- Hollow shaft that drives the forearm-roll reducer of a robot arm, with cables passing through its middle. 40 a year.
- Datum: the rear face of the ball bearing (0), positive toward the reducer.
- Bearing 35 × 55 × 10, from 0 to 10. It needs a shoulder on its reducer side.
- A gear wheel with a 34.98 bore sits behind it, from -24 to 0, with an M4 set screw at -7. The gear room ends at -28.
- The reducer's input hub, bore 35, begins at 287. It has an inner flat 16.5 from the axis, from 295 to 320, where the hub ends. The shaft must not stand out of it.
- Just behind the hub, from 285.5 to 287, the shaft passes through a 37 opening in the reducer's output, which turns with the forearm. The shaft must not touch it.
- A cable tube, 25 outside, runs right through and turns with the forearm; the shaft must not touch it.
- 3,270 rpm; up to 4 N·m.
- Greased and sealed.

Torque decides nothing here: 4,000 × 17.5 / 87,000 = 0.8 MPa in a 35 × 28 tube. The cable tube and the 35 mm seats set the section. A 28 bore leaves 1.5 all round the 25 tube, and the wall is still 3.5 at the seats.

The shaft is turned from C45 and runs from -26 to 319. That leaves 2 to the end of the gear room and stops 1 inside the hub's end. Between 10 and 284 it is 40 across, which gives a 6 mm wall over the long middle and ends short of the 37 opening.

The bearing's shoulder sets the 40. The bearing ring's own corner, 0.6 to 1 wide, starts the ring's face at 36.2 to 37 across. A 38 shoulder is too low: its 0.5 chamfer ends the flat face at 37, so 0.4 mm bears at best, and nothing at worst. At 40 the same chamfer ends the flat face at 39, which leaves the ring at least 1 to sit on.

The rear end is 35.01, a light press for bearing and wheel. The front end is 34.98, so the reducer's hub slides on at assembly.

Two flats, each 16.5 from the axis, replace keyways, which would cut too deep into the thin wall. The one from -13 to -1 takes the wheel's set screw. The one from 294 to 319 drives the hub. The wall under them is 2.5.

The part in OpenSCAD (millimetres):

```openscad
// Roll shaft, along z, with the reducer toward +z. The bearing's rear face, the brief's 0, lies at z = -85.

$fn = 96;
eps = 0.01;

SHAFT_PRESS = 0.01;
LEAD = 0.5;  // lead-in chamfer
ROLL_GEAR_CUP = 30;  // top of the reducer's input cup
ELBOW_FRONT = 205;
ELBOW_REAR = -85;
ROLL_SHAFT = 35;
ROLL_BAR = 40;
ROLL_BORE = 28;
ROLL_FLAT = 16.5;
ROLL_BEARING_WIDTH = 10;  // bearing 6907; the bar's end is its shoulder

SHAFT_ENDS = [ELBOW_REAR - 26, ELBOW_FRONT + ROLL_GEAR_CUP - 1];
BAR_ENDS = [ELBOW_REAR + ROLL_BEARING_WIDTH, ELBOW_FRONT - 6];
SHAFT_FLATS = [
    [ELBOW_REAR - 13, ELBOW_REAR - 1],
    [ELBOW_FRONT + 4, SHAFT_ENDS[1] + eps]
];

module block(x0, x1, y0, y1, z0, z1) {
    translate([x0, y0, z0])
        cube([x1 - x0, y1 - y0, z1 - z0]);
}

// The hollow shaft, its outer corners and the bore's mouths chamfered.
module turned_shaft() {
    rear = (ROLL_SHAFT + SHAFT_PRESS) / 2;
    bar = ROLL_BAR / 2;
    front = (ROLL_SHAFT - 0.02) / 2;
    bore = ROLL_BORE / 2;

    rotate_extrude()
        polygon([
            // rear journal
            [rear - LEAD, SHAFT_ENDS[0]],
            [rear, SHAFT_ENDS[0] + LEAD],
            [rear, BAR_ENDS[0]],
            // bar
            [bar - LEAD, BAR_ENDS[0]],
            [bar, BAR_ENDS[0] + LEAD],
            [bar, BAR_ENDS[1] - LEAD],
            [bar - LEAD, BAR_ENDS[1]],
            // front journal
            [front, BAR_ENDS[1]],
            [front, SHAFT_ENDS[1] - LEAD],
            [front - LEAD, SHAFT_ENDS[1]],
            // bore
            [bore + LEAD, SHAFT_ENDS[1]],
            [bore, SHAFT_ENDS[1] - LEAD],
            [bore, SHAFT_ENDS[0] + LEAD],
            [bore + LEAD, SHAFT_ENDS[0]]
        ]);
}

difference() {
    turned_shaft();
    for (z = SHAFT_FLATS)
        block(ROLL_FLAT, ROLL_BAR, -15, 15, z[0], z[1]);
}
```
